- This tube runs along the axis of a robot joint. It guides the power and data wires, and carries the output's angle back to a magnetic encoder at the rear.
- Datum: its front end, which is bonded into a hub of 14.1 mm bore, 5.4 mm deep.
- 7.4 to 10.4 mm: a rubber seal lip for 14 mm, turning at 3,000 rpm.
- 10.9 to 98.3 mm: the hollow motor shaft, bore 15 mm, at the same speed. It must not touch.
- 98.8 to 102.2 mm: the encoder disc, bore 13 mm, held by two set screws. Its position along the axis matters.
- 103.9 to 107.9 mm: a plain bush, bore 13.06 mm. A circuit board's grommet follows further back.
- The wires need a bore of at least 10 mm.
- 3,000 a year.

The seal lip and the motor shaft fix the outside at 14 mm, which leaves 0.5 mm round the tube inside the shaft. A wall of 1.5 mm then gives the wires an 11 mm bore.

Drawn 304 tube already has this section, so it is only faced to length, turned down at the rear and polished where the seal runs. Draw marks along the tube would leak and wear the lip, so the stretch from 6 to 12 mm from the front is polished round about, to Ra 0.2 to 0.8 µm. Stainless steel needs no coating under the seal's lip. In this grade it is also only weakly magnetic, so it hardly disturbs the encoder disc on it.

The rear 10.1 mm are turned to 12.98 mm. This makes a 0.5 mm shoulder, 98.8 mm from the front, and the encoder disc stands on it at the right height without adjustment. The same diameter runs in the bush. About 1 mm of wall is left there, for little load.

The tube is 108.9 mm long and ends 1 mm past the bush. Small chamfers ease it into hub, disc and bush.

The wires twist with the joint and would chafe on sharp edges at the two ends of the bore, so both have a 0.3 mm chamfer. At the rear that leaves about 0.4 mm of end face.

The model, in build123d:

```python
"""Large wire tube. It lies along z, with its front end at z = -62.9 and its rear toward +z; z = 0 is where the joint's two axes cross."""

from dataclasses import dataclass
from build123d import *

PLAY = 0.02  # off the radius of a spigot
DOWEL_SLOT = 1  # a second locating hole is so much longer toward the first
PITCH = {2: 0.4, 2.5: 0.45, 3: 0.5, 4: 0.7, 6: 1, 8: 0.5}
UNDER_REAMER = {"reamed": 1, "seat": 0.5}


@dataclass(frozen=True)
class Kit:
    """Shaft bearings, brake, encoder and board: one set for the arm's joints, one for the wrist's"""
    name: str
    bearing: str
    journal: float
    bearing_r: float
    bearing_w: float
    inner_ring: float
    seal_r: float
    tube: float  # wire tube, outside
    tube_seal: float
    pin_at: float  # brake pin, from the axis
    spacer_at: float
    board: float
    disc: tuple  # the brake's disc spring: outside, bore, thickness, free height, newtons when three quarters flat
    washer: tuple  # the bearings' wave washer: thickness, newtons as fitted; the gear's thrust at peak torque is 107 N at most, 51 in the wrist
    grommet: tuple  # its bore, and the hole that it sits in

    nose = property(lambda k: k.journal - 1)  # of the shaft, under cam and cam hub
    cam_screws = property(lambda k: k.tube_seal + 3)
    nut = property(lambda k: k.journal - 0.5)  # thread on the shaft's tail, pitch 1
    sleeve = property(lambda k: k.journal + 1)  # of the brake hub
    lining = property(lambda k: k.sleeve + 3)  # outside of the brake's friction rings
    land = property(lambda k: k.tube - 0.5)  # the wire tube's rear end
    motor_disc = property(lambda k: k.journal + 5)
    output_disc = property(lambda k: k.tube + 4)
    reader = property(lambda k: k.journal + 6.5)


ARM_KIT = Kit("Arm", "6804", journal=10, bearing_r=16, bearing_w=7, inner_ring=11.9, seal_r=15, tube=7, tube_seal=10, pin_at=25, spacer_at=28.5, board=39.5,
              disc=(34.6, 22.4, 0.5, 1.2, 118), washer=(0.5, 140), grommet=(2.5, 4.5))


@dataclass(frozen=True)
class Module:
    name: str
    kit: Kit
    barrel: float
    neck: float  # output end and branch
    branch: float  # to the branch's face
    out: float  # to the output face
    mouth: float  # to the housing's output end
    rim: float  # to the slanted rim, on the axis
    top: float  # to the cap's top
    screw: int  # coupling screws
    lip: float  # keyhole rim of a flange
    hub_length: float  # output flange
    gear: int  # strain wave size
    spline: float  # circular spline, outside
    spline_w: float
    spline_pitch: float
    race: float  # crossed roller bearing, outside
    race_w: float
    brim: float
    bolts: int  # screws in each of the gear's two circles
    stator: float  # frameless motor
    stack: float
    overhang: float
    air_gap: float
    rotor_seat: float
    motor: str
    amps: float
    rated: int  # the lesser of the gear's limit for average torque and the motor's at 70% efficiency
    peak: int  # the gear's repeated peak
    speed: int
    shim: float  # on the brake's disc spring, chosen on a torque gauge: 110, 76 or 36 N let it slip at 95, 65 or 25 N m on the joint
    posts: float  # circle of the cap's screws
    cap_screws: int

    flange = property(lambda s: s.neck - COVER)
    keyholes = property(lambda s: s.flange - s.screw - 1.5)
    hub = property(lambda s: s.keyholes - HEAD_PASS[s.screw] / 2 - 0.1)
    band = property(lambda s: s.lip + WASHERS[s.screw][1] + SPANNER_LANE[s.screw])  # from a coupling's face to the far side of the spanner's lane
    pilot = property(lambda s: s.spline_pitch + 4)
    teeth = property(lambda s: round(s.gear * 1.27, 1))
    race_pitch = property(lambda s: s.race - 3)
    brim_bore = property(lambda s: s.race - 7.5)
    race_split = property(lambda s: (s.spline_pitch + s.race_pitch) / 2)
    sleeve = property(lambda s: s.stator - 1.3)  # bore behind the stator
    carrier = property(lambda s: s.barrel - 4)
    z_spline = property(lambda s: s.hub_length - s.out)
    z_race = property(lambda s: s.z_spline + s.spline_w + 1)
    z_brim = property(lambda s: s.z_race + s.race_w)
    z_shoulder = property(lambda s: s.z_brim + s.brim + FRONT_PLATE)
    z_stack = property(lambda s: s.z_shoulder + 2 + s.overhang)
    z_carrier = property(lambda s: s.top - REAR_ROOM)  # the carrier's rear face
    z_deck = property(lambda s: s.z_carrier - CARRIER)


LARGE = Module("Large", ARM_KIT, barrel=49.5, neck=48.5, branch=59.5, out=67.5, mouth=56.5, rim=39, top=68, screw=4, lip=4, hub_length=9.5,
               gear=20, spline=35, spline_w=7.5, spline_pitch=31, race=45, race_w=17, brim=3, bolts=12,
               stator=35, stack=18, overhang=5, air_gap=25.5, rotor_seat=20, motor="1.1 N m, 3000 rpm", amps=8, rated=64, peak=107, speed=178,
               shim=0.4, posts=43, cap_screws=4)
WASHERS = {3: (7, 0.5), 4: (9, 0.8)}  # hard, and captive under each head: across, thick
HEAD_PASS = {3: 7.4, 4: 9.4}
SPANNER_LANE = {3: 4.5, 4: 5}  # an open spanner of 5.5 or 7, and 1 to spare
RECESS = 1.6
COVER = 1.5
FRONT_PLATE = 4
REAR_ROOM = 46
CARRIER = 8
TUBE_WALL = 1.5
TUBE_STOP = 3
TUBE_END = 24
DISC_AT = 13.9


def section(*corners):
    """An outline in the xz plane through (r, z) corners; a third number chamfers the corner, or rounds it if negative."""
    with BuildSketch() as outline:
        Polygon(*[c[:2] for c in corners], align=None)
        for r, z, size in (c for c in corners if len(c) > 2):
            corner = outline.vertices().sort_by_distance((r, z, 0))[0]
            chamfer(corner, size) if size > 0 else fillet(corner, -size)
    return Plane.XZ * outline.face()


HANGING = (Align.CENTER, Align.CENTER, Align.MAX)


def drill(patterns):
    """Cuts patterns of holes into the part being built."""
    for h in patterns:
        with Locations(*[h.face.location * Pos(*spot) for spot in h.spots]):
            if h.kind == "sunk":
                Cone(h.d / 2 - h.depth, h.d / 2, h.depth, align=HANGING, mode=Mode.SUBTRACT)
                continue
            if h.kind == "slot":
                Box(h.d + PLAY, DOWEL_SLOT, h.depth, align=HANGING, mode=Mode.SUBTRACT)
                with GridLocations(0, DOWEL_SLOT, 1, 2):
                    Cylinder((h.d + PLAY) / 2, h.depth, align=HANGING, mode=Mode.SUBTRACT)
                continue
            Cylinder(h.d / 2, h.depth, align=HANGING, mode=Mode.SUBTRACT)
            if h.kind == "tapped" and not h.through:
                Cylinder((h.d - PITCH[h.d]) / 2, h.depth + 2 * PITCH[h.d], align=HANGING, mode=Mode.SUBTRACT)
            if h.kind in UNDER_REAMER and not h.through:
                Cylinder(h.d / 2 - 0.1, h.depth + UNDER_REAMER[h.kind], align=HANGING, mode=Mode.SUBTRACT)


def wire_tube_section(s):
    """The output's encoder disc stands on the shoulder of its rear end. Both ends of the bore are chamfered, to spare the wires"""
    k, z0, z1, seat = s.kit, RECESS + TUBE_STOP - s.out, s.z_carrier + TUBE_END, s.z_carrier + DISC_AT
    bore = k.tube - TUBE_WALL
    return section((bore, z0, 0.3), (k.tube, z0, 0.2), (k.tube, seat, 0.2), (k.land - 0.01, seat), (k.land - 0.01, z1, 0.3), (bore, z1, 0.3))


s = LARGE
outline = wire_tube_section(s)
holes = ()

with BuildPart() as piece:
    revolve(outline, Axis.Z)
    drill(holes)

result = piece.part
```
